A belt drives the hollow input shaft of the gear that turns an industrial arm on its base. Design the pulley on that shaft.

- Shaft end: 45 mm outside, 36 mm bore, six M3 threads on a 40.5 mm circle.
- The belt's middle lies in the plane of the shaft's end face.
- Belt: HTD 3M, 9 mm wide, from a 45-tooth motor pulley 54.3 mm away. The ratio is 3:4, slowing down. The motor pulley has rims that leave the belt 1 mm of side play.
- The belt is slipped on sideways, after this pulley is in place.
- A 32 mm cable tube, which does not turn with the shaft, passes through the middle. It is fitted before the pulley, which has to pass over the 34 mm rim of a bush in the tube's end.
- Peak torque 4.8 Nm; speed up to 3,800 rpm, so it must run true.
- 1,200 a year.

The ratio fixes 60 teeth, which gives a tip diameter of 56.5 mm. I saw slices from 6061 toothed bar, so no teeth need cutting here, then turn, drill and anodise them.

The slice is 12 mm wide for a 9 mm belt, so the belt stays fully on the teeth as it wanders. It has no rims: the motor pulley guides the belt, and a plain edge lets it slide on.

Since the belt runs over the shaft's end face, half the width is recessed. The 6 mm deep recess fits the 45 mm shaft with 0.02 mm of play and centres the pulley. About 4.5 mm of metal remains under the teeth there.

The other 6 mm is a web with six M3 clearance holes. At 4.8 Nm each screw has to hold only about 40 N by friction. The web's 35 mm bore clears the cable tube by 1.5 mm all round, and passes over the bush's rim with 0.5 mm to spare.

The model, in CadQuery:

```python
"""J1 pulley."""

import math
import cadquery as cq


def polar(r, angle, centre=(0, 0)):
    return centre[0] + r * math.cos(math.radians(angle)), centre[1] + r * math.sin(math.radians(angle))


def ring(pcd, count, start=0, centre=(0, 0)):
    return [polar(pcd / 2, start + 360 * k / count, centre) for k in range(count)]


CLEAR = {2: 2.4, 3: 3.4, 4: 4.5, 5: 5.5, 6: 6.6}
CLOSE_FIT = 0.02  # play of the pilots and hubs that centre a fast shaft, H7/h6
LEAD_IN = 0.5
NOSE, NOSE_BORE = 45, 36  # the gear's shaft end's outside and inside diameters
BELT_PITCH = 3
PITCH_LINE = 0.38
GAP_DEEP, GAP_R, GAP_FLANK, TIP_R = 1.28, 0.91, 15, 0.3
TEETH, WIDE, BORE = 60, 12, 35
PULLEY_WEB, PULLEY_SCREWS, PULLEY_SCREW = 6, 6, 3  # the pulley is screwed to the end of the gear's shaft

half = WIDE / 2
web_z = PULLEY_WEB - half
tip = round(TEETH * BELT_PITCH / math.pi - 2 * PITCH_LINE, 2) / 2


def toothed_bar():
    apex = (GAP_R - GAP_R / math.sin(math.radians(GAP_FLANK)), 0)
    gap = (
        cq.Workplane("XY")
        .moveTo(*polar(4.5, -GAP_FLANK, apex))
        .lineTo(*polar(GAP_R, -90 - GAP_FLANK, (GAP_R, 0)))
        .threePointArc((0, 0), polar(GAP_R, 90 + GAP_FLANK, (GAP_R, 0)))
        .lineTo(*polar(4.5, GAP_FLANK, apex))
        .close()
        .extrude(WIDE, both=True)
        .val()
    )
    return (
        cq.Workplane("XY")
        .circle(tip)
        .extrude(half, both=True)
        .polarArray(tip - GAP_DEEP, 0, 360, TEETH)
        .eachpoint(lambda loc: gap.moved(loc), combine="cut")
        .edges("|Z")
        .filter(lambda e: math.hypot(e.Center().x, e.Center().y) > tip - 0.01)
        .fillet(TIP_R)
    )


# A slice of toothed bar, recessed to centre on the gear's shaft.
recess = (NOSE + CLOSE_FIT) / 2
inside = (
    cq.Workplane("XZ")
    .polyline([
        (0, -half),
        (BORE / 2, -half),
        (BORE / 2, web_z),
        (recess, web_z),
        (recess, half - LEAD_IN),
        (recess + LEAD_IN, half),
        (0, half),
    ])
    .close()
    .revolve(360, (0, 0), (0, 1))
)

screws = (
    cq.Workplane("XY", origin=(0, 0, -half))
    .pushPoints(ring((NOSE + NOSE_BORE) / 2, PULLEY_SCREWS))
    .circle(CLEAR[PULLEY_SCREW] / 2)
    .extrude(PULLEY_WEB)
)

result = toothed_bar().cut(inside).cut(screws)
```
